- Opaque face on the clear cover of a relay. It frames a small position flag so that it can be read from the front and at a slant.
- Datum: centre of the cover's roof, x forward, z up from the roof.
- The plate lies inside a rim of 26.0 × 19.0 mm, 0.8 mm high, and must not stand above it.
- Two 1.2 mm holes through clear polycarbonate bosses, 2.4 mm deep, at x = −1.5, y = ±7.8. The bosses crack if they are stretched all round.
- A square lens, 3.2 mm, rises at x = −9.2, y = 5.
- A push button's guard fills the corner beyond x = 8.65 and below y = 0.35.
- Flag tip, 1.3 mm under the roof's top: y = 2.9 to 7.9; x = 10.75 to 12.2 at rest, about 1.3 mm further back when switched.
- V-0; 1,000,000 a year.

A white PA6 moulding is opaque, and tough enough to be pressed in without glue. It is 0.8 mm thick, flush with the rim, and 25.7 × 18.7 mm, so it has 0.15 mm of play all round. The same play surrounds the lens and the button's guard.

The window is centred at x = 9.9, y = 5.4. Its lower opening is about 1.2 mm long, from x = 9.3 to 10.5. The resting flag is therefore 0.25 mm clear of it, and the switched flag covers nearly all of it. The sides flare at 50° to 3.1 × 5 mm at the top, which opens the view at a slant.

Two pegs hold the plate. Their bodies are 1.1 mm across and loose in the 1.2 mm holes. Only four crush ribs on each, 1.28 mm over the corners, are tight, so the clear bosses are not stretched all round. The ribs end 0.4 mm short of the chamfered tip, which finds the hole first.

The part in FreeCAD (millimetres):

```python
"""Top plate."""

import math

import FreeCAD as App
import Part
from FreeCAD import Vector

PRESS = 0.08  # interference of the pegs' crush ribs in their holes, over the corners
PLAY = 0.1
SIDES = (-1, 1)
SKIRT_L = 28
SKIRT_W = 21
COVER_L, COVER_W, ROOF_Z, CORNER_R = 26.9, 19.9, 40.7, 1.2  # at the roof
WALL = 1  # the thinnest that polycarbonate fills
RIM, PLATE_T = 0.45, 0.8
PEG_D = 1.2
PEG_RIB_L = 2
PEG_X = -1.5
PEG_Y = 7.8
BOSS_Z = 38.3
LAMP = (-9.2, 5)
LENS = 3.2
WINDOW, WINDOW_L, WINDOW_W, WINDOW_BEVEL = (9.9, 5.4), 3.1, 5, 50
BUTTON = (11.4, -2.4)
HUB_D = 3.2
GUARD_T = WALL


def rounded_plate(x, y, length, width, radius):
    """A plate centred on (x, y), with rounded corners."""
    box = Part.makeBox(length, width, PLATE_T, Vector(x - length / 2, y - width / 2, 0))
    corners = [e for e in box.Edges if abs(e.CenterOfMass.z - PLATE_T / 2) < 1e-6]
    return box.makeFillet(radius, corners)


def button_bay(grow):
    """Plan of the corner of the roof that the button lies in."""
    radius = HUB_D / 2 + 0.15 + grow
    rear, far = BUTTON[0] - radius, BUTTON[1] + radius
    start, end = Vector(rear, BUTTON[1], 0), Vector(BUTTON[0], far, 0)
    middle = Vector(BUTTON[0] - radius * math.sqrt(0.5), BUTTON[1] + radius * math.sqrt(0.5), 0)
    sides = Part.makePolygon([
        start,
        Vector(rear, -SKIRT_W, 0),
        Vector(SKIRT_L, -SKIRT_W, 0),
        Vector(SKIRT_L, far, 0),
        end,
    ])
    return Part.Face(Part.Wire(sides.Edges + [Part.Arc(end, middle, start).toShape()]))


def window_outline(inset, z):
    """Outline of the window at height z."""
    u, v = WINDOW_L / 2 - inset, WINDOW_W / 2 - inset
    corners = [(-u, -v), (u, -v), (u, v), (-u, v), (-u, -v)]
    return Part.makePolygon([Vector(WINDOW[0] + x, WINDOW[1] + y, z) for x, y in corners])


plate = rounded_plate(0, 0, COVER_L - 2 * RIM - 3 * PLAY, COVER_W - 2 * RIM - 3 * PLAY, CORNER_R - RIM)
plate = plate.cut(button_bay(GUARD_T + 1.5 * PLAY).extrude(Vector(0, 0, PLATE_T)))
plate = plate.cut(rounded_plate(*LAMP, LENS + 3 * PLAY, LENS + 3 * PLAY, 0.3))

# bevelled window over the flag
bevel = PLATE_T * math.tan(math.radians(WINDOW_BEVEL))
plate = plate.cut(Part.makeLoft([window_outline(bevel, 0), window_outline(0, PLATE_T)], True, True))

peg_end = BOSS_Z - ROOF_Z
rib_w = (PEG_D + PRESS) / math.sqrt(2)
pegs = []
for side in SIDES:
    # pegs, pressed into the cover from outside
    peg = Part.makeCylinder((PEG_D - PLAY) / 2, -peg_end, Vector(PEG_X, side * PEG_Y, peg_end))
    peg = peg.makeChamfer(0.2, [e for e in peg.Edges if abs(e.CenterOfMass.z - peg_end) < 1e-6])
    # only their four crush ribs are tight, so that the clear bosses don't crack
    ribs = Part.makeBox(
        rib_w, rib_w, PEG_RIB_L, Vector(PEG_X - rib_w / 2, side * PEG_Y - rib_w / 2, -PEG_RIB_L)
    )
    pegs += [peg, ribs]

result = plate.multiFuse(pegs).removeSplitter()
Part.show(result)
```
